This is the left side of a 100 kg combat robot's frame, 670 mm long, filling heights 25 to 185 above the arena floor; one is needed, and it must be light and take rams at 5 m/s. Measured from its front end, M5 screws hold the floor sheet below (60, 245, 425, 610) and the lid above (22.5, 180, 266, 396, 520, 647.5), all 22.5 in from the outer face; at each end a bulkhead stops 5 mm short of that face, between heights 31 and 180, with M8 threads at heights 50, 100, 150 and a 6 mm dowel at 125, all 22 from the end. Axles in 32 mm spacers pass at 105.1 and 586.4, height 115, in outside bearing units with four M10 on a 70 mm square, each loaded with 8.2 kN; sprockets inside come to 43 mm from the outer face, and the rear chain's pins to 38.9 mm, at most 174.3 high. Level with the upper flange, the cross bars under the lid and the rear chain's shoe come to 41 mm.

The wall needs a flat web for the bearing units and a ledge above and below for lid and floor. A stock 160 × 40 × 5 channel in 6061 gives all three, so one wall needs only sawing, milling and drilling.

- The 40 mm flanges stop 3 mm short of the sprockets, and the upper one only 1 mm short of the cross bars and the shoe, so they can't be wider. The rear chain's pins reach 1.1 mm in under the upper flange, but pass 5.7 mm below it.
- The 5 mm web fills the gap outside the bulkheads. At 8.2 kN the four M10 studs press on it with 8,200 / (4 × 10 × 5) = 41 MPa.
- The axle holes are 40 mm, which leaves 4 mm round the spacers.
- The front dowel hole is round and the rear one a short slot, so a small error in length doesn't stop the wall going on.
- Flange holes away from the bulkheads are 6.4 mm, for press-in M5 nuts, because nobody can hold a nut inside the closed frame. The two end holes in the upper flange are plain 5.5 mm, since those screws reach the bulkheads.

The part in OpenSCAD (millimetres):

```openscad
// Left wall.

$fn = 96;
eps = 0.01;

LENGTH = 670;
HEIGHT = 198;
RIM_W = 45;
RIM_T = 5;
LID_T = 8;
BELLY = 22;
FLOOR_T = 3;
DECK = BELLY + FLOOR_T;  // foot and top of the walls
EAVES = HEIGHT - RIM_T - LID_T;
WALL_H = EAVES - DECK;
WALL_MID = (EAVES + DECK) / 2;
CHANNEL_FLANGE = 40;
CHANNEL_T = 5;
WALL_SCREW_Y = 22;
WALL_SCREW_Z = [50, 100, 150];
WALL_DOWEL = 6;
WALL_DOWEL_Z = 125;
WALL_DOWEL_SLOT = 2;
RIM_SCREW_IN = RIM_W / 2;
RIM_SCREW_Y = [RIM_SCREW_IN, 180, 266, 396, 520, LENGTH - RIM_SCREW_IN];
FLOOR_SIDE_Y = [60, 245, 425, 610];
AXLE_HOLE = 40;
CHAIN_PITCH = 9.525;  // 06B

function pitch_radius(teeth) = CHAIN_PITCH / 2 / sin(180 / teeth);

function chain_centres(n1, n2, links, c, steps = 40) =
    steps == 0 ? c :
    let (a = asin((pitch_radius(n1) - pitch_radius(n2)) / c))
    chain_centres(n1, n2, links,
        (links - n1 * (0.5 + a / 180) - n2 * (0.5 - a / 180)) * CHAIN_PITCH / 2 / cos(a),
        steps - 1);

// How far apart along y two sprockets stand, whose heights differ by rise.
function chain_reach(n1, n2, links, rise) =
    let (c = chain_centres(n1, n2, links, links * CHAIN_PITCH / 2))
    sqrt(c * c - rise * rise);

MOTOR_Z = 90;
TYRE_D = 230;
AXLE_Z = TYRE_D / 2;
GEAR_AXIS = [488, MOTOR_Z];
DRIVE_TEETH = 12;
WHEEL_TEETH = 38;
FRONT_LINKS = 106;
REAR_LINKS = 48;
REAR_SLACK = 0.25;  // the short chain's centres stand so much closer than taut
FRONT_AXLE = [GEAR_AXIS[0] - chain_reach(DRIVE_TEETH, WHEEL_TEETH, FRONT_LINKS, AXLE_Z - MOTOR_Z), AXLE_Z];
REAR_AXLE = [GEAR_AXIS[0] + chain_reach(DRIVE_TEETH, WHEEL_TEETH, REAR_LINKS, AXLE_Z - MOTOR_Z) - REAR_SLACK, AXLE_Z];
FLANGE_BOLTS = 70;  // UCF205
CLEAR_M5 = 5.5;
CLEAR_M8 = 9;
CLINCH_HOLE = 6.4;
STUD_HOLE = 10;
SLIP = 0.02;

module channel() {
    rotate([90, 0, 90])
        linear_extrude(LENGTH)
            difference() {
                translate([-WALL_H / 2, 0])
                    square([WALL_H, CHANNEL_FLANGE]);
                translate([-WALL_H / 2 + CHANNEL_T, CHANNEL_T])
                    square([WALL_H - 2 * CHANNEL_T, CHANNEL_FLANGE]);
            }
}

// A hole through the web, at y along the robot and z above the ground.
module web_hole(y, z, d) {
    translate([y, z - WALL_MID, -eps])
        cylinder(d = d, h = CHANNEL_T + 2 * eps);
}

// A hole through the flange whose upper face is at top.
module flange_hole(y, top, d) {
    translate([y, top + eps, RIM_SCREW_IN])
        rotate([90, 0, 0])
            cylinder(d = d, h = CHANNEL_T + 2 * eps);
}

module dowel_slot() {
    hull()
        for (i = [-1, 1])
            web_hole(LENGTH - WALL_SCREW_Y + i * WALL_DOWEL_SLOT / 2, WALL_DOWEL_Z, WALL_DOWEL + 0.05);
}

// x runs back along the robot, y up from the middle of the web, z inward.
module side_wall_holes() {
    for (y = [WALL_SCREW_Y, LENGTH - WALL_SCREW_Y], z = WALL_SCREW_Z)
        web_hole(y, z, CLEAR_M8);

    half = FLANGE_BOLTS / 2;
    for (axle = [FRONT_AXLE, REAR_AXLE], i = [-half, half], j = [-half, half])
        web_hole(axle[0] + i, axle[1] + j, STUD_HOLE);

    web_hole(WALL_SCREW_Y, WALL_DOWEL_Z, WALL_DOWEL + SLIP);

    last = len(RIM_SCREW_Y) - 1;
    for (i = [0 : last])
        flange_hole(RIM_SCREW_Y[i], WALL_H / 2, i == 0 || i == last ? CLEAR_M5 : CLINCH_HOLE);

    for (y = FLOOR_SIDE_Y)
        flange_hole(y, -WALL_H / 2 + CHANNEL_T, CLINCH_HOLE);
}

difference() {
    channel();
    for (axle = [FRONT_AXLE, REAR_AXLE])
        web_hole(axle[0], axle[1], AXLE_HOLE);
    dowel_slot();
    side_wall_holes();
}
```
